- Inside each plug-in wing panel of a drone, this rib holds two sockets for the joining tubes. 400 a year.
- It stands fore and aft, 280 mm from the aircraft's centre line. Stations count aft of the nose, heights from the chord plane.
- Sockets, at height 0: 18 mm outside at station 500, passing through; 12 mm outside at station 565, ending here.
- Spar: a 3 mm upright web crossing at station 443.4, swept back 25.6°. It is cut away above height 0 at the rib. A strip 8 x 1 mm lies along its top and another along its bottom, against the skins.
- Skins' inner faces: +23.8/-13.5 at station 443, +19.0/-14.3 at 500, +12.4/-12.0 at 565.
- A servo lead with a connector 8 x 3 mm in section passes at station 534.
- Load: at 4 g the larger tube presses up to 270 N on the rib.

The rib ties tubes, spar and skins together in one plane. A laser-cut 3 mm plywood plate does that, with every position in its outline.

It only needs to span spar and sockets, so it runs from 18 mm ahead of the spar to station 588, about 17 mm behind the rear hole, and not along the whole chord. Holes of 18.2 and 12.2 mm leave 0.1 mm round the sockets for adhesive. Under the larger one 5 mm of wood remains. The 270 N bears on 18 x 3 mm, which is 5 MPa.

Below height 0 a slot laps with the spar. Because the web crosses askew, the slot is 5.0 mm wide for a 3 mm web. The strips need notches 10.5 mm wide for the same reason.

A 14 mm hole lets the lead through with its connector on.

The model, in OpenSCAD:

```openscad
// First rib, laid flat: x is the station, y the height, and z = 0 the middle of its thickness.

$fn = 96;

TOP = 1;
BELLY = -1;
FAR = 200;  // length of a cut that goes right through
SPAN = 2000;
FIN_T = 2.5;
ROOT = 170;
TIP = SPAN / 2 - FIN_T;
ROOT_LE = 270;
ROOT_TE = 672;
TIP_LE = 727;
TIP_TE = 929;
// 10% aerofoil, straight behind 70% of the chord
WEDGE = 0.085;
STRAIGHT = 0.7;
LAND = 0.3;
CAMBER = 9;  // reflexed; it runs out toward the tip, which gives the washout
BOND = 0.15;
PLY = 3;
FIT = 0.1;
LEAD_WAY_D = 14;
MAIN_JOINER = [500, 16, 13];  // station, outside, bore
REAR_JOINER = [565, 10, 8];
SLEEVE_WALL = 1;
PLUG_S = 534;
RIB_X = 280;
SPAR_AT = 0.3;
CAP_W = 8;
CAP_T = 1;
RIB_NOSE = 18;
FIRST_RIB_END = 588;

// Leading edge and trailing edge at x: straight on the panel.
function row(x) =
    let (f = (x - ROOT) / (TIP - ROOT))
    [ROOT_LE + f * (TIP_LE - ROOT_LE), ROOT_TE + f * (TIP_TE - ROOT_TE)];

// The station at the share t of the chord.
function station(x, t) = let (r = row(x)) r[0] + t * (r[1] - r[0]);

// How far the inside of the skin stands from the chord plane at the share t of the chord.
function ordinate(x, t, side) =
    let (
        r = row(x),
        v = min(t / STRAIGHT, 1),
        camber = CAMBER * min((TIP - x) / (TIP - ROOT), 1)
    )
    LAND + (1 - t) * ((r[1] - r[0]) * WEDGE * sqrt(v * (2 - v))
                      + side * camber * 27 / 4 * v * pow(1 - v, 2));

// The same at station s, for a face that lies `out` outside it.
function height(x, s, side, out = 0) =
    let (
        r = row(x),
        inside = ordinate(x, (s - r[0]) / (r[1] - r[0]), side)
    )
    out == 0 ? inside : inside + out * norm(concat([1], slopes(x, s, side)));

function slopes(x, s, side) = [
    height(x + 0.5, s, side) - height(x - 0.5, s, side),
    height(x, s + 0.5, side) - height(x, s - 0.5, side)
];

SPAR_SWEEP = atan2(station(TIP, SPAR_AT) - station(ROOT, SPAR_AT), TIP - ROOT);

// A rectangle between two pairs of sides.
module oblong(u0, u1, v0, v1) {
    translate([min(u0, u1), min(v0, v1)])
        square([abs(u1 - u0), abs(v1 - v0)]);
}

// One side of the outline, from start to end.
function skin_line(x, start, end, thick, side, n) = [
    for (k = [0:n])
        let (u = start + (end - start) * (1 - cos(180 * k / n)) / 2)
        [u, side * min(height(x - thick / 2, u, side, -BOND),
                       height(x + thick / 2, u, side, -BOND))]
];

// The outline of an upright plate that fills the skin from start to end, less the bond line.
module fitted(x, start, end, thick, n = 96) {
    top = skin_line(x, start, end, thick, TOP, n);
    belly = skin_line(x, start, end, thick, BELLY, n);
    polygon(concat(belly, [for (k = [n:-1:0]) top[k]]));
}

// How wide a slot in a plate of this thickness is for a member that crosses it askew.
function crossing(width, thick, sweep) = width / cos(sweep) + thick * tan(sweep) + 2 * FIT;

function sleeve_d(joiner) = joiner[1] + 2 * SLEEVE_WALL;

module sleeve_holes(joiners) {
    for (joiner = joiners)
        translate([joiner[0], 0])
            circle(d = sleeve_d(joiner) + 2 * FIT);
}

function cap_seat(x, side) =
    let (half = CAP_W / 2 / cos(SPAR_SWEEP), s = station(x, SPAR_AT))
    min(height(x, s - half, side), height(x, s + half, side)) - FIT - CAP_T;

// Height of the inner face of a spar cap: a straight line from root to tip.
function under_cap(x, side) =
    let (root = cap_seat(ROOT, side), tip = cap_seat(TIP, side))
    root + (tip - root) * (x - ROOT) / (TIP - ROOT);

// A rib's outline, with its half lap for the spar.
module rib_outline(x, thick = PLY) {
    spar = station(x, SPAR_AT);
    slot = crossing(PLY, thick, SPAR_SWEEP);
    notch = crossing(CAP_W, thick, SPAR_SWEEP);
    difference() {
        fitted(x, spar - RIB_NOSE, FIRST_RIB_END, thick);
        oblong(spar - slot / 2, spar + slot / 2, -FAR, 0);
        for (side = [TOP, BELLY])
            oblong(spar - notch / 2, spar + notch / 2,
                   side * (under_cap(x, side) - FIT), side * FAR);
    }
}

module sleeve_rib(x, joiners) {
    linear_extrude(height = PLY, center = true)
        difference() {
            rib_outline(x);
            sleeve_holes(joiners);
            translate([PLUG_S, 0])
                circle(d = LEAD_WAY_D);
        }
}

sleeve_rib(RIB_X, [MAIN_JOINER, REAR_JOINER]);
```
